- Holds a round gearbox, 37 mm across and 22 mm long, down on a rover's lower deck, and stops it turning.
- Datum: middle of the gearbox's outer face; x forward, y inboard, z up, in mm.
- Deck: top at z −18.5, 2 thick, rear end at x −17.5. A tongue 4 wide and 3 long stands out from that end at y 11.5, for sideways location.
- Deck holes of 3.4 for M3 screws: x 24.5, y 4.5 and 18.5.
- Gearbox face: edge chamfered 0.8; offset shaft, to stand at x −5.2, z 3; M3 thread, 4 deep, at x −12.6, z −7.3.
- An upper deck rests on top at z 19.5.
- The opposite side needs the mirror image. There a pillar, 5.5 across flats, stands at x 23, y 11.5.
- Loads: 3.3 N m of motor torque; 55 N upward on a wheel 35 outside the face.
- Dry, dusty ground. Five a year, plus five mirrored.

Only 1 mm is free between the gearbox's crown and the upper deck, so the clamp is a 1.5 mm band whose crown is milled down to 1 mm. That leaves a flat 8.9 mm wide, on which the upper deck rests. The band is laser-cut, bent and rolled, and one flat blank bent either way gives both hands. It is milled on a 37 mm bar. Its steel, S355MC, rusts, so it is zinc-plated last.

It is 21 mm wide and covers the gearbox from 1 mm behind its face. At the rear it hooks 7 mm under the deck. A 4.2 mm slot through the hook's bend takes the tongue with 0.1 mm play a side.

At the front the foot starts 1.2 mm above the deck. Two screws draw it down and so tighten the band. A notch 7 mm wide between them lets the pillar pass on the mirrored side. Above the notch, the pillar must stand with a flat toward the band, 0.25 mm clear of it; a corner would foul.

A lug reaches the face thread, 14.5 mm from the gearbox's middle. Its screw must be M3 × 5, to reach 3.5 mm into the thread. Jammed, the lug carries 3.3 / 0.0145 = 228 N. Its bend is 16 mm wide, from z −18 to −2. The screw lies off the bend's middle, which makes the arm 7.2 mm and the moment about 1640 N mm. On a section of 64 mm³, that is 26 MPa in the flat of the lug.

The lug's bend sets the sheet and the width. There the same moment twists a strip 16 wide and 1.5 thick: 3 × 1640 / (16 × 1.5²) = 137 MPa of shear, where S355MC yields at about 205 MPa. A lug 8 mm wide in 1 mm stainless 304 would need no plating, but is too weak: over its arm of about 6 mm the moment is 1370 N mm, and the shear 3 × 1370 / (8 × 1²) = 514 MPa, where 304 yields at about 133 MPa. The band's friction helps, but isn't counted on.

The model, in CadQuery:

```python
"""Right clamp. Its origin is the middle of the gearbox's face, and the band lies at +y. The lug is screwed to that face:
it turns the shaft to axle height, and takes the motor's torque and the wheel's side load."""

from math import cos, radians, sin
import cadquery as cq

RIGHT, LEFT = -1, 1  # the two sides, as the sign of y
M3_CLEAR = 3.4
PLATE_T = 2
REAR_D = 37
FACE_CIRCLE = 29
FACE_TAPS = 3
CLAMP_T, CLAMP_W, CLAMP_BEND = 1.5, 21, 1  # steel S355MC, zinc-plated
CROWN_T = 1  # left under the flat on the crown: the top plate lies on the crown, and the crown on the gearbox
HOOK_L, CLAMP_FOOT_L, CLAMP_SLIT = 8, 9, 1.2  # the screws draw the foot into the slit under it, and so tighten the band
CLAMP_HOLE_PITCH, CLAMP_NOTCH, CLAMP_CORNER, LUG_W = 14, 7, 1.5, 8  # the notch lets the left pillar pass
LUG_LOW, LUG_BEND_W = -18, 16  # the lug's lower edge, just above the deck, and its width at the bend, which a jammed motor twists
TONGUE_W = 4
HOOK_SLOT_W, HOOK_SLOT_RISE = TONGUE_W + 0.2, 0.5  # its slot through the hook's bend, whose straight sides rise past the tongue
REAR_R, REAR_TURN = REAR_D / 2, -30
CLAMP_MIDDLE = CLAMP_BEND + CLAMP_W / 2  # behind the gearbox's face
CLAMP_HOLES = [(REAR_R + CLAMP_T + CLAMP_FOOT_L / 2, CLAMP_MIDDLE + side * CLAMP_HOLE_PITCH / 2) for side in (RIGHT, LEFT)]
LUG_TURN = radians(REAR_TURN - 360 / FACE_TAPS)
LUG_X, LUG_Z = FACE_CIRCLE / 2 * cos(LUG_TURN), FACE_CIRCLE / 2 * sin(LUG_TURN)  # the lower rear hole in the face, from the gearbox's middle

outer, bend = REAR_R + CLAMP_T, CLAMP_BEND + CLAMP_T
foot, hook, toe = CLAMP_SLIT - REAR_R, -REAR_R - PLATE_T, outer + CLAMP_FOOT_L

band = (
    cq.Workplane("XZ", origin=(0, CLAMP_BEND, 0))
    .moveTo(outer, 0)
    .lineTo(outer, foot + bend)
    .tangentArcPoint((CLAMP_BEND, -CLAMP_BEND))
    .lineTo(toe, foot + CLAMP_T)
    .lineTo(toe, foot)
    .lineTo(REAR_R + bend, foot)
    .tangentArcPoint((-bend, bend))
    .lineTo(REAR_R, 0)
    .threePointArc((0, REAR_R), (-REAR_R, 0))
    .lineTo(-REAR_R, hook + CLAMP_BEND)
    .tangentArcPoint((CLAMP_BEND, -CLAMP_BEND))
    .lineTo(HOOK_L - REAR_R, hook)
    .lineTo(HOOK_L - REAR_R, hook - CLAMP_T)
    .lineTo(bend - outer, hook - CLAMP_T)
    .tangentArcPoint((-bend, bend))
    .lineTo(-outer, 0)
    .threePointArc((0, outer), (outer, 0))
    .close()
    .extrude(-CLAMP_W)
)

# flat on the crown, under the top plate
crown = cq.Workplane("XY", origin=(0, CLAMP_MIDDLE, REAR_R + CROWN_T)).box(outer, 2 * CLAMP_W, CLAMP_T, centered=(True, True, False))
band = (
    band.cut(crown)
    .edges("|Z")
    .filter(lambda edge: abs(edge.Center().x) < REAR_R - CLAMP_T or edge.Center().x > toe - CLAMP_T)
    .fillet(CLAMP_CORNER)
)

# notch, through the foot and its bend
notch = (
    cq.Workplane("YZ", origin=(0, CLAMP_MIDDLE, foot))
    .slot2D(2 * (bend + CLAMP_T) + CLAMP_NOTCH, CLAMP_NOTCH, 90)
    .extrude(toe)
)

# slot for the plate's tongue, through the hook's bend
slot = (
    cq.Workplane("YZ", origin=(-outer, CLAMP_MIDDLE, hook))
    .slot2D(2 * (PLATE_T + HOOK_SLOT_RISE) + HOOK_SLOT_W, HOOK_SLOT_W, 90)
    .extrude(bend)
)
slot_end = cq.Workplane("XY", origin=(bend - outer, CLAMP_MIDDLE, hook)).circle(HOOK_SLOT_W / 2).extrude(-CLAMP_T)

holes = cq.Workplane("XY", origin=(0, 0, foot)).pushPoints(CLAMP_HOLES).circle(M3_CLEAR / 2).extrude(CLAMP_T)
band = band.cut(notch).cut(slot).cut(slot_end).cut(holes)

lug = (
    cq.Workplane("XY", origin=(0, 0, LUG_LOW))
    .moveTo(LUG_X, -CLAMP_T)
    .lineTo(LUG_X, 0)
    .lineTo(CLAMP_BEND - REAR_R, 0)
    .tangentArcPoint((-CLAMP_BEND, CLAMP_BEND))
    .lineTo(-REAR_R, bend)
    .lineTo(-outer, bend)
    .lineTo(-outer, bend - CLAMP_T)
    .tangentArcPoint((bend, -bend))
    .close()
    .extrude(LUG_BEND_W)
    .edges("|Y and >X")
    .fillet(LUG_W / 2)
)
lug_face = cq.Workplane("XZ", origin=(LUG_X, 0, LUG_Z))
lug = lug.union(lug_face.circle(LUG_W / 2).extrude(CLAMP_T)).cut(lug_face.circle(M3_CLEAR / 2).extrude(CLAMP_T))

result = band.union(lug)
```
